A racing drone's nose camera needs a mount that comes out with it, backwards, for replacement. Take the middle of the camera's case as datum, z along the lens, y up. The case is 19 mm square and 13 mm deep, with an M2 thread 3.6 mm deep in the middle of each side; the lens is 14 mm across. The nose has a 23 mm square seat whose side ribs stand 22.3 mm apart. Above the lens is a slot 11.6 mm wide, where two 2 × 6 mm tapping screws come in from the sides at y = 12.6, z = 12.4, their heads seated at x = ±7.6. Full thrust loads the 9 g camera with about 0.7 N, with vibration near 680 Hz; crashes add knocks. The yearly need is 300.

The load is tiny, so fit and screw hold decide the shape. I put a frame round the case: 19.2 mm inside, 22.4 mm outside, hence 1.6 mm walls, and 10.5 mm deep. The nose's ribs are drawn to squeeze it by 0.04 mm a side, to take out the play that would blur the picture. Powder printing strays by about 0.2 mm on such a width, more than the whole squeeze, so the drawn sizes alone don't ensure this. Each frame must be tried in its nose: scrape the ribs if it jams, and put thin tape on the frame's sides if it rattles.

Nothing may stand out from the sides, or the frame would not slide through its seat. The case screws therefore have wafer heads, sunk 0.6 mm, with 1 mm of wall left beneath them. An M2 × 4 screw then reaches 2.9 mm into the case.

A lug 11.2 mm wide and 4.2 mm thick runs forward over the lens, 3.5 mm clear of it, to the side screws. Each bites 4 mm into a 1.6 mm pilot hole. PA12 takes tapping screws and bends before it cracks. It is powder-printed lying flat, so that the layers run round the frame.

The model, in OpenSCAD:

```openscad
// Camera yoke. A frame that is screwed to both sides of the camera's case and hangs by its lug in the nose. In the camera's coordinates

$fn = 96;
eps = 0.01;

LEAD_IN = 0.4;
CAMERA_W = 19;
CAMERA_L = 13;
CAMERA_R = 2;
// the yoke's lug, with the height and reach of its side screws
LUG_W = 11.2;
LUG_R = 2.1;
LUG_AT = [12.6, 12.4];
LUG_PILOT = 1.6;
// a frame round the case
YOKE_W = 22.4;
YOKE_L = 10.5;
YOKE_R = 3;
YOKE_GAP = 0.1;
CASE_CBORE = [4.4, 0.6];
CASE_HOLE = 2.2;

// A hole down from z = 0, with a lead-in.
module bore(d, depth) {
    rotate_extrude()
        polygon([
            [0, eps], [d / 2 + LEAD_IN, eps], [d / 2 + LEAD_IN, 0],
            [d / 2, -LEAD_IN], [d / 2, -depth], [0, -depth]
        ]);
}

// The seat of a screw into the camera's case, z outward, in the camera's coordinates.
module case_place(side) {
    translate([side * (YOKE_W / 2 - CASE_CBORE[1]), 0, 0])
        rotate([0, 90 * side, 0])
            children();
}

module rounded_square(w, r) {
    offset(r = r) square(w - 2 * r, center = true);
}

module frame() {
    inner_w = CAMERA_W + 2 * YOKE_GAP;
    inner_r = CAMERA_R - 0.5;

    translate([0, 0, CAMERA_L / 2 - YOKE_L])
        difference() {
            // chamfered round the top
            hull() {
                linear_extrude(YOKE_L - LEAD_IN)
                    rounded_square(YOKE_W, YOKE_R);
                linear_extrude(YOKE_L)
                    rounded_square(YOKE_W - 2 * LEAD_IN, YOKE_R - LEAD_IN);
            }
            translate([0, 0, -eps])
                linear_extrude(YOKE_L + 2 * eps)
                    rounded_square(inner_w, inner_r);
            // lead-in for the case at the bottom
            hull() {
                translate([0, 0, -eps])
                    linear_extrude(eps)
                        rounded_square(inner_w + 2 * LEAD_IN, inner_r + LEAD_IN);
                linear_extrude(LEAD_IN)
                    rounded_square(inner_w, inner_r);
            }
        }
}

module lug() {
    top_r = LUG_R - 0.1;
    back = LUG_AT[0] - LUG_R;
    front = LUG_AT[0] + LUG_R;

    rotate([90, 0, 90])
        linear_extrude(LUG_W, center = true)
            hull() {
                for (y = [back + top_r, front - top_r])
                    translate([y, LUG_AT[1] + LUG_R - top_r])
                        circle(top_r);
                polygon([[back, 0], [front - 3, 0], [front, 3]]);
            }
}

difference() {
    union() {
        frame();
        lug();
    }
    for (side = [-1, 1]) {
        case_place(side) {
            cylinder(d = CASE_CBORE[0], h = 1);
            translate([0, 0, -2])
                cylinder(d = CASE_HOLE, h = 2 + eps);
        }
        translate([side * LUG_W / 2, LUG_AT[0], LUG_AT[1]])
            rotate([0, 90 * side, 0])
                bore(LUG_PILOT, LUG_W / 2 - 0.5);
    }
}
```
